- The beam of a harvester crane's first boom, between its foot pivot and the knee, 3,460 mm apart.
- All joints are plates welded to the beam's two sides. At the knee they must stand 150 apart, for a boss 148 wide.
- At the foot the boom swings between arm plates 180 apart; the pivot's boss is 120 in diameter.
- A link's boss, 85 in diameter, sits at 3,250 from the foot pivot. Leave 30 mm before it for welding.
- The reach cylinder's lugs stand at 1,210. It pulls 147 kN on a lever of up to 0.51 m, which bends the beam there with up to 75 kN m in the lifting plane.
- Hoses and pipes are fixed along it. Outdoors, with knocks from stems.
- 40 a year.

Plates on both sides, 150 apart at the knee, fix the beam's width, so a rolled hollow section of 150 can take them all without packing. I choose 250 × 150 × 6 in S355, with the 250 upright in the lifting plane.

Its section modulus is about 311 cm³. The cylinder's 75 kN m gives 241 MPa, against a yield of 355. There are no holes in the tube: lugs, hangers and pipe seats are all welded on. So it bears a single full pull, but that doesn't prove its life, because the tube tires first at the ends of these welds. There it bears two million swings of 80 MPa beside a piece up to 50 mm long, and of 56 MPa beside one over 100 mm; at 241 MPa even the short piece's weld lasts only some 73,000. Before the boom is made, the swing of stress in daily work must be worked out at each weld. Where it passes these values, the wall must be thicker or the weld must move toward the beam's mid-height.

The tube is sawn to 3,000 mm, from 170 to 3,170 beyond the foot pivot. It ends 37 mm short of the link's boss, and the side plates carry on to both pins. At the foot 15 mm remain on each side for the pivot's plates. A box welded from four plates would need four long seams for the same section.

The part in OpenSCAD (millimetres):

```openscad
// Main boom. X = 0 is the tube's foot end, 170 beyond the foot pivot.

$fn = 96;

MAIN_WIDE = 150;
MAIN_HIGH = 250;
MAIN_WALL = 6;
MAIN_TUBE = [170, 3170];

eps = 1;

module rectangle_rounded(x, y, r) {
    offset(r = r) square([x - 2 * r, y - 2 * r], center = true);
}

// Hollow section along X from 0, high along Y and wide along Z.
module box_tube(wide, high, wall, length) {
    rotate([90, 0, 90])
        difference() {
            linear_extrude(height = length)
                rectangle_rounded(high, wide, 2 * wall);
            translate([0, 0, -eps])
                linear_extrude(height = length + 2 * eps)
                    rectangle_rounded(high - 2 * wall, wide - 2 * wall, wall);
        }
}

module main_boom() {
    box_tube(MAIN_WIDE, MAIN_HIGH, MAIN_WALL, MAIN_TUBE[1] - MAIN_TUBE[0]);
}

main_boom();
```
